Six slender rods link a fast delta robot's arms to its platform, and this part is the length between a rod's two end pieces. The balls at the rod's ends are 750 mm apart; each end piece takes up the first 68 mm from its ball and goes on into the part with a 25 mm spigot, turned to suit. Along its axis the rod may see 860 N of push or pull, and 60 mm from each ball a spring draws it sideways with up to 92 N toward its twin, whose axis is 100 mm away; it is splashed with water, every gram is accelerated, and 72 are needed a year.

Push decides the diameter, as a slender rod buckles long before it crushes. I use thin 304 tube, 16 x 1 mm, which needs no coating against the water.

Over 750 mm between pivots it buckles at π² x 193,000 x 1,331 / 750² = 4.5 kN, five times the load. A 10 x 1 mm tube would buckle at about 1 kN, too close to 860 N for a rod that may get knocked.

The springs bend the tube evenly along its length: 92 N x 60 mm = 5.5 N m, which is 33 MPa. The axial load adds 860 / 47 = 18 MPa. Both are small for 304.

The length is 750 - 2 x 68 = 614 mm, and the tube weighs about 230 g. Its ends are sawn square and left plain for bonding. The bonding jig sets the distance between the balls, so a tube may be a little short, but never long: the end pieces' shoulders would meet it before the balls are down to 750 mm. I have it sawn to 614 mm, +0/-0.5, and the adhesive fills the gap.

The part in CadQuery (millimetres):

```python
"""Rod tube. It runs along z from one sawn end at z = 0, which lies 68 mm from that end's ball."""

import cadquery as cq

FOREARM = 750
ROD_D = 16
ROD_WALL = 1
ROD_END_L = 68

outside = ROD_D
bore = ROD_D - 2 * ROD_WALL
width = FOREARM - 2 * ROD_END_L

result = cq.Workplane("XY").circle(outside / 2).circle(bore / 2).extrude(width)
```
